- Two are used in each machine, 3,000 a year, one at each end of a hip axle. Each fixes a leg link to the axle, so that both links turn as one.
- Datum: the axle's axis, and the link's middle plane square to it.
- Axle: 17.94 mm steel. From 13 mm inboard of the plane it has two flats, 11.94 mm apart and 11.5 mm long, and an M6 thread in its end.
- Bush: the axle turns in a plain plastic bush of 18 mm bore at each end. Its flange, 26 mm across, ends 13.1 mm inboard of the plane, and the boss's inner face runs against it to keep the axle in place.
- Link: a 20 mm tube of aluminium 6061, square to the axle, whose end stands 8.5 mm from the axis. It is joined for good.
- The M6 screw's head is 10 mm across and 6 mm high. A soft cap with a 14 mm plug, 3 mm deep, hides it.
- Load: 475 N across the axle on each side.
- The joint must come apart for service at the axle.

The link tube is 6061, so the boss is turned from 6061 bar and welded to it. It is 27 mm across and 26 mm long, which leaves 3 mm beyond the 20 mm tube on each side. The tube stands in a 20.2 mm socket that locates it for welding.

The axle end enters a pocket of 12 × 18.1 mm. Its 12 mm width lies along the tube's axis and leaves 2.5 mm of metal to the socket. Turned the other way, the pocket would reach 9.05 mm and break into the socket at 8.5 mm.

The pocket is 12 mm deep and the axle's flats are 11.5 mm long. The screw therefore pulls the boss against the axle's shoulders, not its end. The screw bears on a 3 mm web. Outside that, a 14 mm well 11 mm deep takes the 6 mm head and the 3 mm plug.

The pocket is milled after welding, so that heat doesn't spoil its fit.

CAD program (CadQuery, mm):

```python
"""Hip boss. The link's tube stands in the socket, which looks along X; the axle enters its pocket from -Z."""

import cadquery as cq

HIP_BUSH = (18, 20, 17, 26)  # bore, seat, length, flange
HIP_BOSS_D, HIP_BOSS_L, HIP_POCKET_R = 27, 26, 8.5
SPIGOT_FLATS, SPIGOT_L, HIP_WEB, CAP_PLUG_D = 12, 12, 3, 14
AXLE_POCKET = (SPIGOT_FLATS, HIP_BUSH[0] + 0.1, 2.5)
SLIDE_D = 20

radius, half, plug = HIP_BOSS_D / 2, HIP_BOSS_L / 2, CAP_PLUG_D / 2
web = SPIGOT_L - half

pocket_x, pocket_y, pocket_r = AXLE_POCKET
pocket = (
    cq.Workplane("XY", origin=(0, 0, -half))
    .rect(pocket_x, pocket_y)
    .extrude(SPIGOT_L)
    .edges("|Z")
    .fillet(pocket_r)
)
socket = (
    cq.Workplane("YZ", origin=(HIP_POCKET_R, 0, 0))
    .circle((SLIDE_D + 0.2) / 2 - 0.05 if False else (SLIDE_D + 0.2) / 2)
    .extrude(radius)
)

boss = (
    cq.Workplane("XZ")
    .polyline([
        (3.3, -half),
        (radius - 0.5, -half),
        (radius, 0.5 - half),
        (radius, half - 1),
        (radius - 1, half),
        (plug + 0.5, half),
        (plug, half - 0.5),
        (plug, web + HIP_WEB),
        (3.3, web + HIP_WEB),
    ])
    .close()
    .revolve(360, (0, 0), (0, 1))
    .cut(pocket)
    .faces("<Z")
    .edges("%LINE")
    .chamfer(0.5)
    .cut(socket)
)

result = boss
```
